Two pins join the halves of a warehouse vehicle's chassis, which rock 3° each way on them as the floor changes. We need 100,000 pins a year.

Positions run along the pin's axis from the middle of the moving arm, outward positive:

- The arm has two dry, PTFE-lined bushes for a 16 mm shaft. Each is 12 mm long with its flange; they reach out to −15.5 and +15.5 mm and leave 7 mm bare between them.
- The fixed half is cast aluminium and has a wall on each side of the arm, both reamed to 16 mm in line. The inner runs from −24.8 to −15.7 mm, the outer from +15.7 to +24.8 mm, and 10 mm is free beyond each.
- The pin goes in from the outside, through both bushes, and must not scrape their lining.
- An M5 set screw in the outer wall bears on it at +20.5 mm.
- Load: up to 2.5 kN across the pin, at the arm.
- It must not turn or wander in the walls. Dusty and dry, with no greasing.

The pin must slide through two lined bushes, yet sit fast in the wall. A full-length press fit would damage the lining, so only the last 10 mm is a press land, 16.04 mm in diameter. It starts 0.3 mm inside the outer wall and never enters a bush. The rest is a 15.97 mm journal. If the land began with a square step 0.035 mm high, this hard edge would shave the aluminium wall on its way in and weaken the grip. The first 1 mm of the land is therefore a taper from 15.97 to 16.04 mm.

The length is 52 mm, so each end stands about 1 mm proud of its wall. The leading end has a slim 1.5 mm taper to find the bushes.

Strength is not critical. With 2.5 kN at the middle of a 41 mm span between the walls, bending is at most 2,500 × 41 / 4 = 26 N m, or about 64 MPa. The surface matters more, because the bushes run dry. The pin is therefore 42CrMo4, hardened to 50 HRC and ground. The blank is cold-formed from wire, which wastes little steel at 100,000 a year.

CAD program (build123d, mm):

```python
"""Hinge pin."""

from build123d import *

HINGE_PIN_D = 16
HINGE_PIN_L = 52
PIN_LAND = 10


def outline(*corners):
    """A face through corners (x, y) or (x, y, radius)."""
    face = Face(Wire.make_polygon([corner[:2] for corner in corners]))
    for corner in corners:
        if len(corner) > 2 and corner[2]:
            face = face.fillet_2d(corner[2], [face.vertices().sort_by_distance((*corner[:2], 0))[0]])
    return face


def turned(*profile):
    """A solid of revolution about z through (r, z) or (r, z, radius)."""
    return Solid.revolve(Plane.XZ.location * outline(*profile), 360, Axis.Z)


def hinge_pin_profile():
    """An f7 journal; only the land at its outer end is a press fit, and never enters a bush. It begins with a taper, which spares the wall."""
    journal, land, half = HINGE_PIN_D / 2 - 0.015, HINGE_PIN_D / 2 + 0.02, HINGE_PIN_L / 2
    return [(0, -half), (journal - 0.6, -half), (journal, 1.5 - half), (journal, half - PIN_LAND), (land, half - PIN_LAND + 1), (land, half - 1), (land - 0.6, half), (0, half)]


with BuildPart() as pin:
    add(turned(*hinge_pin_profile()))

result = pin.part
```
